- Carries the skin of an unmanned helicopter where the nose panels meet the cabin panels. 30 a year.
- Datum: centre plane and ground; sizes are half-width / height in mm.
- Outer skin corners: 302/505, 450/714, 293/1,217, 137/1,234, 0/1,240. Panels are 1.5 to 1.9 thick.
- An air trough of radius 125 is sunk into each side, with its axis at 399/1,088.
- Frame uprights, 25.4 square, at 250, take M6 bolts at heights 727.5 and 947.5.
- The nose frame, already welded on, reaches through: it lies within 103 of the centre, from 542 to 1,107 high. Cables are laid through later, out to 208 from the centre. The bulkhead goes on over it from the front.
- Panels are screwed from outside with M5; no hand reaches behind.
- Load: rotor wash of about 180 N/m² on the skin.

The load is light and the outline is large, so thin sheet is enough: 1.21 mm 5052-H32, which folds without cracking. Laser cutting needs no tool for 30 a year.

The web stays 11 mm inside the skin. Its edge carries 26 folded tabs, each 32 mm wide and set to the slope of its panel. Twelve point forward for the nose panels and fourteen aft for the cabin panels, so one sheet holds both sides of the seam. Each tab has a 6.4 mm hole for a pressed-in M5 nut, as nobody can hold a loose one.

A window of 430 x 624 mm lets the sheet pass over the nose frame, and leaves 7 mm beside the cables. Arcs of 136 mm radius clear the air troughs and leave 48 mm of web beside the window. Four 6.6 mm holes take the upright bolts. There is also a 100 mm hole on each side.

The top of the nose panels juts 290 mm from its crease to the centre; as a plain cantilever of 1.9 mm ASA it would sag over 100 mm under the rotor wash. So four of the forward tabs hold it, at 70 and 200 mm from the centre on each side. With a wall stiffness of 1.2 N m, the 130 mm between two tabs sag 5 x 180 x 0.13^4 / (384 x 1.2) = 0.0006 m, or 0.6 mm. From 905 high to the outer tab the edge has no tab, but there the trough's curve stiffens it. The seam runs 10 mm ahead of the web up here, so these tabs have their holes 30 mm from the bend.

Flat on the skin, the inner two would cut 3 mm into the cabin panels, so they sit 4 mm lower. An aluminium ring, 20 mm across and 4 mm thick with a 6.5 mm hole, fills the gap. It is glued to the tab before the sheet goes on, as no hand reaches behind. Skin, ring, tab and nut come to 9.1 mm, so the usual M5 x 10 screw still fills the thread.

The nose panels' designer is asked for a 6.5 mm hole over each of the four tabs: 69 mm from the centre and 26 mm from the panel's rear edge for the inner ones, 199 and 24 mm for the outer ones.

The part in CadQuery (millimetres):

```python
"""Front bulkhead, drawn lying flat: x runs to the right from the centre plane, y is the height above ground, and z points aft from the web's front face."""

import math
import cadquery as cq

SIDES = (1, -1)


def sin(angle):
    return math.sin(math.radians(angle))


def cos(angle):
    return math.cos(math.radians(angle))


SKIN = dict(side=1.5, chin=1.7, belly=1.8, hood=1.9, cowl=1.9)  # walls of the formed panels: the deeper the draw, the thicker
BELLY_Z = 505
CHINE_FORE, CHINE_AFT, NOTCH = (-910, 450, 711), (420, 450, 746), (1150, 325, 1165)
CHEEK, NOSE_CORNER, NOSE_TIP = (-1145, 388, 905), (-1640, 215, 692), (-1760, 0, 689)
KNEE_TOP, KNEE_FOOT = (1355, 276, 968), (1660, 197, 618)
HULL = [
    ((0, 0, BELLY_Z), (100, 0, BELLY_Z), (0, 100, BELLY_Z)),  # belly
    (CHINE_FORE, CHINE_AFT, (420, 280, BELLY_Z)),  # bilge
    (CHINE_FORE, CHINE_AFT, NOTCH),  # side
    (CHINE_AFT, NOTCH, KNEE_FOOT),  # quarter
    (CHINE_FORE, CHEEK, NOSE_CORNER),  # cheek
    (CHINE_FORE, NOSE_CORNER, (-1620, 115, BELLY_Z)),  # jaw
    (NOSE_TIP, NOSE_CORNER, (-1690, 0, BELLY_Z)),  # chin
    (NOSE_TIP, NOSE_CORNER, (-1680, 0, 845)),  # snout
    (CHEEK, (-1620, 221, 715), (-1665, 50, 835)),  # nose bevel
    (NOTCH, KNEE_TOP, (1180, 0, 1175)),  # back
    ((1000, 0, BELLY_Z), (1700, 0, 571), (1000, 250, 516)),  # keel
    ((1050, 318, 566), KNEE_FOOT, (1050, 240, 520))]  # keel bevel
BROW = [((-1290, 0, 975), (-795, 0, 1240), (-770, 290, 1222)), ((-795, 0, 1240), (205, 0, 1266), (-795, 290, 1226))]
DUCT_R, DUCT_SUNK = 125, 62  # the air trough along each side: radius and depth
DUCT_UP = 372  # its middle, up the side from the chine
MOUTH_X = -315
CABIN_BODY = [*HULL, *BROW]


def facet(corners, side=1):
    """The plane through three corners, on the right (1) or left (-1) side, facing outward."""
    a, b, c = (cq.Vector(x, side * y, z) for x, y, z in corners)
    normal = (b - a).cross(c - a).normalized()
    return cq.Plane(a, b - a, normal if normal.dot(a - cq.Vector(0, 0, 800)) > 0 else normal * -1)


def flank(side):
    """The side facet as a plane at the intake's mouth: x aft, z outward."""
    plane = facet(HULL[2], side)
    up = plane.yDir * (1 if plane.yDir.z > 0 else -1)
    return cq.Plane(plane.origin + up * DUCT_UP + plane.xDir * (MOUTH_X - CHINE_FORE[0]), plane.xDir, plane.zDir)


TUBE = 25.4
FRAME_Y, LOW_Z, HIGH_Z = 250, 555, 1120
FRAME_FRONT = -765 - TUBE / 2
UNDER_Z, ROOF_Z = LOW_Z - TUBE / 2, HIGH_Z + TUBE / 2
MIDDLE_Z = (LOW_Z + HIGH_Z) / 2
FORMER_BOLT = 110
FORMER = 1.21
FORMER_BEND, FORMER_INSET, TAB_WIDE, CLINCH_HOLE = 2.5, 11, 32, 6.4
BELLY, BILGE, SIDE = HULL[:3]
TROUGH = tuple(flank(1).toWorldCoords((x, y, -DUCT_SUNK)).toTuple() for x, y in ((0, 0), (100, 0), (0, 10)))
LOW_BROW = tuple((x, y, z - 4.56) for x, y, z in BROW[0])  # 4 under the brow, measured square to it: these tabs clear the cowl, and a glued ring fills the gap
FRONT_X = FRAME_FRONT - FORMER
# the tabs of the right side: facet, where (its height on a side facet, its y on the others), way (aft 1, forward -1), zone, reach
TABS = [
    (BILGE, 690, -1, "chin", 22),
    (BELLY, 200, -1, "chin", 22),
    (BELLY, 150, 1, "belly", 28),
    (SIDE, 800, -1, "hood", 22),
    (SIDE, 905, -1, "hood", 22),
    (TROUGH, 1051, 1, "side", 58),
    (BROW[1], 110, 1, "cowl", 22),
    (SIDE, 746, 1, "side", 22),
    (BILGE, 651, 1, "belly", 22),
    (BELLY, 20, 1, "belly", 28),
    (BROW[1], 22, 1, "cowl", 22),
    (BROW[0], 200, -1, "hood", 30),
    (LOW_BROW, 70, -1, "hood", 30),
]


def tab_fold(x, side, corners, where, way, zone, reach):
    """The tab with its root in the web, its bend, and the leg that lies on its facet inside the skin."""
    plane = facet(corners, side)
    n, outer = plane.zDir, FORMER_BEND + FORMER
    centre_x = x + (outer if way > 0 else -FORMER_BEND)
    level = n.dot(plane.origin) - SKIN[zone] - outer - n.x * centre_x
    if abs(n.y) > abs(n.z):
        y, z = (level - n.z * where) / n.y, where
    else:
        y, z = side * where, (level - n.y * side * where) / n.z
    out, angle = cq.Vector(n.y, n.z, 0).normalized(), math.degrees(math.acos(-way * n.x))
    root, length = TAB_WIDE * 0.8, reach + 11

    def on_bend(radius, turn):
        return radius * sin(turn), outer - radius * cos(turn)

    # profile seen along the edge: x out of the web, y the way the tab folds
    profile = cq.Plane((y, z, 0 if way > 0 else FORMER), out, out.cross(cq.Vector(0, 0, way)))
    strip = (
        cq.Workplane(profile)
        .moveTo(-root, 0)
        .lineTo(0, 0)
        .threePointArc(on_bend(outer, angle / 2), on_bend(outer, angle))
        .polarLine(length, angle)
        .polarLine(FORMER, angle + 90)
        .polarLine(-length, angle)
        .threePointArc(on_bend(FORMER_BEND, angle / 2), (0, FORMER))
        .lineTo(-root, FORMER)
        .close()
        .extrude(TAB_WIDE / 2, both=True)
    )
    u, v = on_bend(outer, angle)
    screw = profile.toWorldCoords((u + reach * cos(angle), v + reach * sin(angle), 0))
    hole = cq.Workplane(cq.Plane(screw, profile.zDir, (n.y, n.z, n.x))).circle(CLINCH_HOLE / 2).extrude(-FORMER)
    return strip.cut(hole)


def cross_section(facets, x, window):
    """What is left of a window (y, z) inside the facets at x."""
    corners = [cq.Vector(x, *p) for p in window]
    for plane in (facet(f, s) for f in facets for s in SIDES):
        kept = []
        for a, b in zip(corners, [*corners[1:], corners[0]]):
            p, q = ((c - plane.origin).dot(plane.zDir) + FORMER_INSET for c in (a, b))
            if p <= 1e-9:
                kept.append(a)
            if p * q < -1e-6:
                kept.append(a + (b - a) * (p / (p - q)))
        corners = kept
    return [(c.y, c.z) for c in corners]


WHOLE = [(-600, 400), (600, 400), (600, 1700), (-600, 1700)]
UPRIGHT_BOLTS = [(s * FRAME_Y, MIDDLE_Z + t * FORMER_BOLT) for s in SIDES for t in SIDES]

duct = flank(1).toWorldCoords((FRAME_FRONT - MOUTH_X + 10, 0, DUCT_R - DUCT_SUNK))
window_low, window_high = UNDER_Z - 4, ROOF_Z + 30
window = (
    cq.Workplane("XY")
    .center(0, (window_low + window_high) / 2)
    .rect(430, window_high - window_low)
    .extrude(FORMER)
    .edges("|Z")
    .fillet(20)
)

part = cq.Workplane("XY").polyline(cross_section(CABIN_BODY, FRONT_X, WHOLE)).close().extrude(FORMER).cut(window)
for points, d in (
    (UPRIGHT_BOLTS, 6.6),
    ([(s * duct.y, duct.z) for s in SIDES], 2 * (DUCT_R + FORMER_INSET)),
    ([(s * 340, 750) for s in SIDES], 100),
):
    part = part.cut(cq.Workplane("XY").pushPoints(points).circle(d / 2).extrude(FORMER))

for tab in TABS:
    for side in SIDES:
        part = part.union(tab_fold(FRONT_X, side, *tab))

result = part
```
